A folding compass needs a cover that also carries the front sight, a 0.3 mm nylon wire stretched along y = 0. Datum: rim plane z = 0, case axis, x towards the hinge; mm.

- It shuts on a rim 54 across. A ring of R25 stands 2.5 above that rim.
- Hinge: 2 mm pin at x 31, z 0, through a barrel 16.6 long and R2.6. A washer pushes one lug outward with 35 N.
- The folded lens arm lies inside, up to z 6.1. Its foot, 9 wide, comes up through the rim between x -30.9 and -27.8.
- A wire loop locks it: two 2 mm legs, 23 apart inside, pass x -30.5 at z 7, and the bow rests on the top at z 9.
- Opened flat, it bears on two stops at y ±4, from 4 to 6.5 from the rim plane, with 10 N at the far edge.
- At least 25 mm of wire in view.
- 200,000 a year.

Opened flat, the lid is a lever: 10 N at 63 mm against stops on average 5.3 mm from the hinge makes 119 N on its wall. So the round wall is 1.5 mm thick only where it passes the ring, up to z 3, and about 2.5 mm above that, where the stops bear and the lugs join.

It is moulded in ABS, with slides for the pin hole. The lugs are cored to keep their walls even, and each has a 5 mm face square to the pin for the barrel or washer.

A nose houses the arm's foot. It starts at z 4, so the foot can come up through the rim below it. Each corner of the nose swells 0.2 mm into the path of a loop leg, which springs past and holds the lid shut.

The slot is 31 x 5 mm and flares towards the eye. Beyond its ends, on the inside, stand two anchors with vees that centre the wire.

CAD program (CadQuery, mm):

```python
"""Lid. Shut, with its rim on z = 0."""

from math import atan2, degrees, hypot, radians, tan
import cadquery as cq

DRAFT = 1
PLAY = 0.2
TOUCH = 0.02  # between faces that rub
CASE_R = 27
HINGE_X, HINGE_W, KNUCKLE_R, LUG_W = 31, 26, 2.6, 4.5
PIN_HOLE = 2.15
WASHER_D = 5
BARREL_Y = HINGE_W / 2 - LUG_W - PLAY
LID_H, LID_WALL, LID_EDGE, LUG_H, LUG_BACK = 9, 1.5, 2, 6, 1.5
CEILING = LID_H - LID_WALL
SLOT_L, SLOT_W, SLOT_FLARE = 31, 5, 40
NOSE_X, NOSE_W, NOSE_Z, NOSE_ROUND = -32.3, 22.4, 4, 90
CATCH_X, CATCH_Z, CATCH_R, CATCH_H, CATCH_FRONT, CATCH_BITE = -31.35, 7, 1, 1.6, 0.6, 0.2
STEP_Z, STEP_W = 3, 1  # above the ring of R25 the wall is thicker, to carry the lugs
ANCHOR_X, ANCHOR_T, ANCHOR_W, ANCHOR_H, VEE_H = 18.5, 1, 3, 1, 0.8
LOOP_D = 2
LOOP_W = 25


def rod(d, x, z, y0=-CASE_R, y1=CASE_R):
    """A cylinder across the piece, for the lugs' faces and the pin hole."""
    return cq.Workplane("XZ", origin=(x, y1, z)).circle(d / 2).extrude(y1 - y0)


def drafted(outline, start, end):
    """The outline at height start, run up or down to end with draft."""
    return cq.Workplane(origin=(0, 0, start)).placeSketch(outline).extrude(end - start, taper=DRAFT)


def nose_outline(inset=0):
    return (
        cq.Sketch()
        .push([(NOSE_X + NOSE_ROUND, 0)])
        .circle(NOSE_ROUND - inset)
        .push([(-CASE_R, 0)])
        .rect(2 * CASE_R, NOSE_W - 2 * inset, mode="i")
        .reset()
        .vertices()
        .fillet(0.8)
        .reset()
    )


CATCHES = [(CATCH_X, side * ((LOOP_W - LOOP_D) / 2 + CATCH_BITE - CATCH_R)) for side in (1, -1)]

rise = LUG_H - KNUCKLE_R
lugs = (
    cq.Workplane("XZ", origin=(0, HINGE_W, 0))
    .pushPoints([(HINGE_X - LUG_BACK / 2, rise / 2)])
    .slot2D(hypot(LUG_BACK, rise) + 2 * KNUCKLE_R, 2 * KNUCKLE_R, degrees(atan2(rise, -LUG_BACK)))
    .extrude(2 * HINGE_W)
    .moveTo(HINGE_X - LUG_BACK - HINGE_X / 4, LUG_H / 2)
    .rect(HINGE_X / 2, LUG_H)
    .extrude(2 * HINGE_W)
)
slabs = (
    cq.Workplane()
    .rarray(1, HINGE_W - LUG_W, 1, 2)
    .rect(4 * HINGE_X, LUG_W)
    .extrude(LID_H, taper=DRAFT)
)
lugs = lugs.intersect(slabs.union(slabs.mirror("XY")))
face = rod(WASHER_D, HINGE_X, 0, BARREL_Y + TOUCH, BARREL_Y + 1)  # square to the pin
lugs = lugs.union(face).union(face.mirror("XZ"))

lug_core = (
    cq.Sketch()
    .push([(HINGE_X - KNUCKLE_R - 0.3 - HINGE_X / 8, (HINGE_W - LUG_W) / 2)])
    .rect(HINGE_X / 4, LUG_W - 2 * LID_WALL)
    .reset()
)
pocket = drafted(lug_core, 0, LUG_H - 2).cut(
    cq.Workplane().circle(CASE_R + 0.1).extrude(LUG_H, taper=-DRAFT)
)

room = (
    cq.Workplane()
    .circle(CASE_R - LID_WALL)
    .extrude(STEP_Z, taper=DRAFT)
    .union(cq.Workplane().circle(CASE_R - LID_WALL - STEP_W).extrude(CEILING, taper=DRAFT))
    .faces(">Z")
    .edges()
    .fillet(0.8)
    .union(drafted(nose_outline(LID_WALL), 0, CEILING))
)

nose = drafted(nose_outline(), NOSE_Z, LID_H).faces(">Z").edges().chamfer(0.4)
lid = (
    cq.Workplane()
    .circle(CASE_R)
    .extrude(LID_H, taper=DRAFT)
    .faces(">Z")
    .edges()
    .fillet(LID_EDGE)
    .union(nose)
    .union(lugs)
    .cut(pocket)
    .cut(pocket.mirror("XZ"))
)

# the loop's legs spring over a swelling of each corner of the nose
catches = (
    cq.Workplane(origin=(0, 0, CATCH_Z))
    .pushPoints(CATCHES)
    .circle(CATCH_R)
    .extrude(CATCH_H)
    .intersect(
        cq.Workplane(origin=(CATCH_X - CATCH_FRONT, 0, CATCH_Z)).box(
            CASE_R, 2 * CASE_R, CATCH_H, centered=(False, True, False)
        )
    )
)
lid = lid.union(catches).cut(room)

# sighting slot, flared toward the eye
flare = LID_WALL - 0.5
lid = lid.cut(
    cq.Workplane(origin=(0, 0, CEILING)).rect(SLOT_L, SLOT_W).extrude(LID_WALL)
).cut(
    cq.Workplane(origin=(0, 0, CEILING))
    .rect(*[size + 2 * flare * tan(radians(SLOT_FLARE)) for size in (SLOT_L, SLOT_W)])
    .extrude(flare, taper=SLOT_FLARE)
)

# the wire's anchors, each with a vee that centres it
vee = VEE_H * tan(radians(30))
anchor = (
    cq.Workplane("YZ", origin=(ANCHOR_X - ANCHOR_T / 2, 0, CEILING - ANCHOR_H))
    .polyline(
        [
            (-ANCHOR_W / 2, 0),
            (-vee, 0),
            (0, VEE_H),
            (vee, 0),
            (ANCHOR_W / 2, 0),
            (ANCHOR_W / 2, ANCHOR_H),
            (-ANCHOR_W / 2, ANCHOR_H),
        ]
    )
    .close()
    .extrude(ANCHOR_T)
)
lid = lid.union(anchor).union(anchor.mirror("YZ")).cut(rod(PIN_HOLE, HINGE_X, 0))

result = lid
```
